This insulator holds three live copper straps apart inside a 600 V box and bolts to its earthed wall. Datum: the wall's inner face, midway between the mounting screws.

- Wall: flat to 16 mm below datum. Two M5 screws, 50.8 mm apart, heads at the back on 10 mm washers.
- Straps: 50.8 mm apart, one on the datum line. Each foot, 12.7 x 2 mm, lies flat 17 mm behind the wall and must not turn. It then rises forward, its near face 30 mm below datum. At the upper foot screw the strap's other end turns 23° aside, alike on all three, and bends away backward, its outer face 12 mm from that screw.
- Foot screws: M4 x 16, 3 and 19 mm below datum, driven from the front. Each clamps 2 mm of washers (9 mm wide), the foot and a 4 mm nut plate. The live heads need 3 mm of insulation poured over them.
- Over surfaces: 50.8 mm between straps, 25.4 mm to earthed metal.
- Push: 60 N backward per strap, 44 mm below datum.
- Must not burn or char.
- 5,000 a year.

Nothing here may char, so I use steatite, pressed through its thickness and fired. The body is 146 x 44 x 17 mm and stops 2 mm short of the rising straps.

Feet 38.1 mm apart on a flat back miss the 50.8 mm. Between them I raise double ribs, 8 mm high and tapered for the die, with a 6 mm groove. They wrap the lower edge, where the groove is 3.5 mm deep: 38.1 + 9.6 + 7 = 54.7 mm, about 52 after rounding. Higher up, the turned straps come within 36 mm of each other, but there the groove is 8 mm deep. The shortest way left slants up past the M5 pockets to the groove's top end, which is again 3.5 mm deep. Down to the groove's floor, across it and out to the next strap, that is 23.3 + 6 + 27.1 = 56.4 mm, about 53 after rounding.

Fired holes wander, so the foot screws get 5 mm clearance holes, and cheeks 13 mm apart keep each foot square. Counterbores 12 mm wide and 10.5 mm deep leave 6.5 mm of ceramic. The 16 mm screw then passes right through the nut plate, and there is room for more than 3 mm of cover.

The M5 heads sink into 12 mm pockets in the ribs, with 11 mm of ceramic under them. The push levers about the top edge and loads each M5 with 180 x 56 / 12 / 2 = 420 N.

The model, in build123d:

```python
"""Block. Origin: the middle of the front face's top edge, 16 mm above the brief's datum. x runs down, z forward to the wall."""

from build123d import *

PITCH = 50.8
POLES = (-PITCH, 0, PITCH)
BARRIERS = (-PITCH / 2, PITCH / 2)
BLOCK_L, BLOCK_W, BLOCK_T, EDGE_R, FRONT_R = 146, 44, 17, 1.5, 4
RIB_H, RIB_ROOT, RIB_TOP = 8, 23.5, 15  # across a pair of ribs and their groove
GROOVE_W, GROOVE_D = 6, 3.5
GROOVE_STEP_X = 7  # from here the groove is as deep as the ribs are high, for 2 in of creepage between poles
PANEL_X, PANEL_W, PANEL_L, PANEL_D, PANEL_R = 28, 6, 20, 0.8, 0.8
MOUNT_X, MOUNT_D = 16, 6  # two M5 screws draw the front face flat on to the wall of the box
POCKET_D, POCKET_FLOOR = 12, 11  # sinks the earthed M5 head and its ISO 7089 washer 1 in of creepage from the poles
SCREW_X = (19, 35)
BORE_D = 12
BORE_DEPTH, SCREW_HOLE = 10.5, 5
CHEEK_X, CHEEK_L, CHEEK_W, CHEEK_H, CHEEK_R = 32, 20, 4, 3, 1  # two cheeks hold each foot on its pitch and square
CHEEK_PLAY = 0.3
STRAP_W = 12.7
HANGING = (Align.CENTER, Align.CENTER, Align.MAX)

corner = (Align.MIN, Align.MAX)
with BuildPart() as block:
    Box(BLOCK_W, BLOCK_L, BLOCK_T, align=(Align.MIN, Align.CENTER, Align.MAX))
    for y in BARRIERS:
        # A barrier crosses the back and wraps round the lower edge; its groove parts it into two ribs.
        for across, rise in ((-RIB_ROOT, 0), (-RIB_TOP, RIB_H), (RIB_TOP, RIB_H), (RIB_ROOT, 0)):
            with BuildSketch(Plane.XZ.offset(across / 2 - y)):
                Rectangle(BLOCK_W + rise, BLOCK_T + rise, align=corner)
        loft(ruled=True)
        with BuildSketch(Plane.XZ.offset(-y)):
            Rectangle(BLOCK_W + RIB_H, BLOCK_T + RIB_H, align=corner)
            with Locations((GROOVE_D, 0)):
                Rectangle(BLOCK_W + RIB_H - 2 * GROOVE_D, BLOCK_T + RIB_H - GROOVE_D, align=corner, mode=Mode.SUBTRACT)
            with Locations((GROOVE_STEP_X, -BLOCK_T)):
                Rectangle(BLOCK_W, RIB_H, align=corner)
        extrude(amount=GROOVE_W / 2, both=True, mode=Mode.SUBTRACT)
    fillet(block.edges(), EDGE_R)
    with BuildSketch(Plane.XZ):  # the front face's top edge is rounder than the others
        Rectangle(FRONT_R, FRONT_R, align=corner)
        with Locations((FRONT_R, -FRONT_R)):
            Circle(FRONT_R, mode=Mode.SUBTRACT)
    extrude(amount=BLOCK_L, both=True, mode=Mode.SUBTRACT)
    with Locations(*[(CHEEK_X, y, -BLOCK_T) for y in POLES]):
        with GridLocations(0, STRAP_W + CHEEK_PLAY + CHEEK_W, 1, 2):
            Box(CHEEK_L, CHEEK_W, CHEEK_H, align=HANGING)
    fillet(block.edges(Select.LAST).filter_by(lambda edge: edge.center().Z < -BLOCK_T - CHEEK_R), CHEEK_R)
    with Locations(*[(x, y) for x in SCREW_X for y in POLES]):
        CounterBoreHole(SCREW_HOLE / 2, BORE_D / 2, BORE_DEPTH)
    with Locations(*[(MOUNT_X, y, -POCKET_FLOOR) for y in BARRIERS]):
        Hole(MOUNT_D / 2)
        Cylinder(POCKET_D / 2, BLOCK_T, align=HANGING, mode=Mode.SUBTRACT)
    with BuildSketch():
        with Locations(*[(PANEL_X, y) for y in BARRIERS]):
            RectangleRounded(PANEL_W, PANEL_L, PANEL_R)
    extrude(amount=-PANEL_D, mode=Mode.SUBTRACT)

result = block.part
```
